- Closes the top of a levelling screw's bore in the tribrach of a surveying instrument, against rain and grit.
- Datum: the flat top face round the bore. The bore is 13 mm across and open for 5 mm down to a nut.
- The levelling screw carries a button head 9.5 mm across. At the end of its travel the head's top comes to 2.25 mm below the datum. It must not push the cap out.
- The instrument's drum stands beside it: its wall is 8 mm from the bore's axis up to 4.5 mm above the datum, and comes nearer higher up.
- Must come out by hand for service and go back many times.
- Outdoors, -20 to +50 °C.
- 9,000 a year.

The cap has to seal a plain bore, hold itself in and come out again, so it is a one-piece plug pressed from EPDM, which stands weather and stays soft in the cold.

The plug is 13.4 mm across for the 13 mm bore and 3 mm deep, with a 0.4 mm chamfer to start it. Its grip is both seal and fastening.

At full travel the screw's head rises 0.75 mm into the plug, so the plug is hollow. The hollow is 10.2 mm wide as moulded and about 9.7 mm once squeezed, which just passes the 9.5 mm head. It runs on into the top and leaves a 2 mm roof.

The top is 15.4 mm across, so it overlaps the bore's edge by 1.2 mm all round and still clears the drum at 7.7 mm from the axis. It stands 4.5 mm high, enough for fingertips, with a rounded edge.

The model, in CadQuery:

```python
"""Screw cap."""

import cadquery as cq

BODY_TOP = 53
LUG_BORE = 13
CAP_TOP = 57.5

cap = (
    cq.Workplane("XY")
    .circle(15.4 / 2)
    .extrude(CAP_TOP - BODY_TOP, taper=2)
    .faces(">Z")
    .edges()
    .fillet(1.2)
)
plug = cq.Workplane("XY").circle((LUG_BORE + 0.4) / 2).extrude(-3)
cap = cap.union(plug).faces("<Z").edges().chamfer(0.4)

bore = (
    cq.Workplane("XY", origin=(0, 0, -3))
    .circle(10.2 / 2)
    .extrude(CAP_TOP - BODY_TOP + 1, taper=2)
)

result = cap.cut(bore)
```
